The lower cross member of a rover's digging bucket is yours. It ties the bucket's back together and carries it on the loader's arms. One a year.

Measure from its middle.
- Side plates close its ends at ±230 mm.
- Four ears for the arms are welded on behind and on top, centred at ±87.5 and ±126.5.
- Two 6 mm ears for actuators, welded on in the same way at ±192.5, bring up to 750 N each, up or down.
- A 3 mm clear window, in places with a 2 mm guard over it, lies on the front face. It has holes for M4 screws at ±65 and ±214, on the face's centre line, and gets replaced when scratched.
- The moving half of the bucket comes to rest on the front face at ±225 to ±229 and passes the digging force there. If one corner strikes a rock, a single end takes 250 N.

The available height and depth are about 25 mm each. Soil packs into any opening it finds.

One end may take the whole 250 N, about 100 mm outboard of the nearest arm's ear. That bends the bar with 25 N·m.

I use solid 20 x 20 bar in 6061-T6, sawn to 460 mm. Its section modulus is 1,333 mm³, so the stress is 19 MPa. The actuators' ears add 750 N x 37.5 mm = 28 N·m in the other plane, another 21 MPa. Strength alone would allow a tube, but the window's screws go in and out often, and a thin wall gives them little thread. Solid metal also takes the moving half's landings without denting and welds readily to ears and plates.

Four M4 holes are tapped in the front face at ±65 and ±214. They are blind, threaded 11 mm deep with 2.5 mm of run-out, and leave over 5 mm of metal behind. Soil cannot enter from the back, and the rear face stays whole for the ears.

CAD program (OpenSCAD, mm):

```openscad
// Back bar.

$fn = 96;

PLATE = 4;
TAP_DRILL = 3.3;  // blind M4 holes
BLIND_THREAD = 11;
RUN_OUT = 2.5;
RAIL = 20;
BUCKET_Y = 225;
LEVER_PLAY = 1;
BACK_Y = BUCKET_Y + PLATE + LEVER_PLAY;
WINDOW_SCREW_Y = [-214, -65, 65, 214];
eps = 0.01;


// M4 threads in the front face (-y) of a 20 mm bar.
module tap_blind(xs) {
    floor_z = BLIND_THREAD + RUN_OUT;
    for (x = xs)
        translate([x, -RAIL / 2, 0])
            rotate([-90, 0, 0])
                rotate_extrude()
                    polygon([
                        [0, -eps],
                        [2, -eps],
                        [2, BLIND_THREAD],
                        [TAP_DRILL / 2, BLIND_THREAD],
                        [TAP_DRILL / 2, floor_z],
                        [0, floor_z + 0.3 * TAP_DRILL]
                    ]);
}


difference() {
    cube([2 * BACK_Y, RAIL, RAIL], center = true);
    tap_blind(WINDOW_SCREW_Y);
}
```
